Two blades of a folding propeller pivot between a hub below and your part above. Take as datum the plane of the hub's two posts, on whose tops your part lies. The posts stand 17 mm either side of the centre, each 4 mm thick and 18 mm long across the line of the pivots.

The pivots are steel bushes, 10 mm in diameter and 67 mm apart, which rise 3 mm above the datum and have M6 threads. Each blade pulls outward with 2.8 kN at 3,840 rpm, and your part takes half of that at each bush. A disc spring of 20 mm diameter also pushes up round each bush with 230 N. It must seat on a flat face.

The screws are drawn down with 8 N m, and the bushes have to set the height, so that the blades keep swinging. We need 720 a year for outdoor use.

The two blades pull against each other, so this part is a tie between the bushes. It is a 4 mm plate of 6061-T6, 20 mm wide in the middle and 24 mm round the pivots, with 12 mm fillets between. At its weakest, across a 4 mm hole, 1.4 kN acts on 16 x 4 mm, which is 22 MPa.

Each bush enters a 10 mm seat, 3 mm deep. Its end meets the seat's floor as the plate meets the posts, so the screw clamps metal on metal and only the spring presses on the blade. The bush bears on 10 x 3 mm with 47 MPa.

A plate of 4 mm would leave 1 mm over the seat for the screw's head. So a boss 17 mm wide and 3 mm high stands over each pivot and makes it 4 mm. Its top edge has a 1.5 mm chamfer.

Outline and bosses are milled from above, the seats from below. Tumbling and anodising finish it.

CAD program (build123d, mm):

```python
"""Prop bridge."""

from build123d import *

SIDES = (1, -1)
CLEAR = {2.2: 2.4, 2.5: 2.7, 3: 3.4, 4: 4.5, 5: 5.5, 6: 6.4}  # clearance hole by screw
PIVOT_X = 33.5
HUB_W = 24
BRIDGE_T, BRIDGE_W, BRIDGE_BOSS, BRIDGE_SEAT, BRIDGE_HOLES = 4, 20, (17, 3), 3, (7, 4)
BUSH_D = 10


def corners_at(sketch, test):
    return [v for v in sketch.vertices() if test(v.X, v.Y)]


pivots = [(s * PIVOT_X, 0) for s in SIDES]
with BuildPart() as bridge:
    with BuildSketch() as plate:
        Rectangle(2 * PIVOT_X, BRIDGE_W)
        with Locations(*pivots):
            Circle(HUB_W / 2)
        fillet(corners_at(plate, lambda x, y: abs(y) > 1), 12)
        with Locations(*[(s * BRIDGE_HOLES[0], 0) for s in SIDES]):
            Circle(BRIDGE_HOLES[1] / 2, mode=Mode.SUBTRACT)
    extrude(amount=BRIDGE_T)
    with BuildSketch(Plane.XY.offset(BRIDGE_T)):
        with Locations(*pivots):
            Circle(BRIDGE_BOSS[0] / 2)
    extrude(amount=BRIDGE_BOSS[1])
    chamfer(bridge.edges().group_by(Axis.Z)[-1], 1.5)
    with Locations(*[Plane((x, y, 0), z_dir=(0, 0, -1)) for x, y in pivots]):
        CounterBoreHole(CLEAR[6] / 2, BUSH_D / 2, BRIDGE_SEAT)

result = bridge.part
```
